Blue lamps shine through the face of a serving robot, and should be the only thing seen there. Design the clear or tinted front of that face.

- It fills an opening in the head, flush with the surface. The head is an ellipsoid with a horizontal radius of 132 mm and a half height of 145 mm.
- Seen from the front and centred on the head, the opening is 196.6 mm wide and 144.6 mm high. Its sides are arcs of 240.3 mm radius and its corners 28.3 mm.
- The lamps' domes come within 2.1 mm of the head's surface.
- A dark mask will be bonded to its back and made to suit. It shares a 50 N push from the front.
- Guests touch it, and it is wiped daily.
- 200 a year.

The window has to follow a double curve, stay clear in front of the lamps and hide what lies between them. Acrylic sheet tinted dark blue does this: blue light passes, and the unlit mask looks dark. It is formed over a tool of its inner face, so the side that meets the mask is the accurate one, and then trimmed to outline by router.

The wall is 1.7 mm. That leaves 0.4 mm to the lamp domes, so they do not touch and mark it. The mask behind backs it against a push, so it need not carry the load alone.

The outline is 196 by 144 mm, with side arcs of 240 mm and 28 mm corners. That is 0.3 mm smaller than the opening all round, enough to drop in from the front without force. There are no holes or clips: the bond to the mask holds it and nothing shows.

CAD program (build123d, mm):

```python
"""Face window. It faces +x. The origin lies on the floor under the robot's drive axle, so the head's centre is at (-31, 0, 1455)."""

from build123d import *

HEIGHT = 1600
NECK_X = -31
HEAD_R, HEAD_RISE = 132, 145
HEAD_Z = HEIGHT - HEAD_RISE
FACE_W = 196
FACE_H = 144
FACE_R = 28
FACE_SIDE_R = 240
WINDOW_T = 1.7
SIDES = (1, -1)  # left, right


def face_outline(grow):
    with BuildSketch() as outline:
        Rectangle(2 * FACE_W, FACE_H + 2 * grow)
        for side in SIDES:
            with Locations(Location((side * (FACE_SIDE_R - FACE_W / 2), 0), 90)):
                Circle(FACE_SIDE_R + grow, mode=Mode.INTERSECT)
        fillet(outline.vertices(), FACE_R + grow)
    return outline.sketch


def face_prism(grow):
    return Solid.extrude((on_face(0, 0, 0) * face_outline(grow)).face(), (HEAD_R + 10, 0, 0))


def facing(at, way, x_dir=None):
    """The place at a point whose z runs that way."""
    return Location(Plane(at, x_dir=x_dir, z_dir=way))


def skull(inset):
    with BuildPart() as ball:
        with BuildSketch(Plane.XZ.shift_origin((NECK_X, 0, HEAD_Z))):
            Ellipse(HEAD_R - inset, HEAD_RISE - inset)
            split(bisect_by=Plane.YZ, keep=Keep.BOTTOM)
        revolve(axis=Axis((NECK_X, 0, 0), (0, 0, 1)))
    return ball.part


def on_face(x, y, z, x_dir=(0, 1, 0)):
    return facing((NECK_X + x, y, HEAD_Z + z), (1, 0, 0), x_dir)


with BuildPart() as window:
    add(skull(0) & face_prism(0))
    add(skull(WINDOW_T), mode=Mode.SUBTRACT)

result = window.part
```
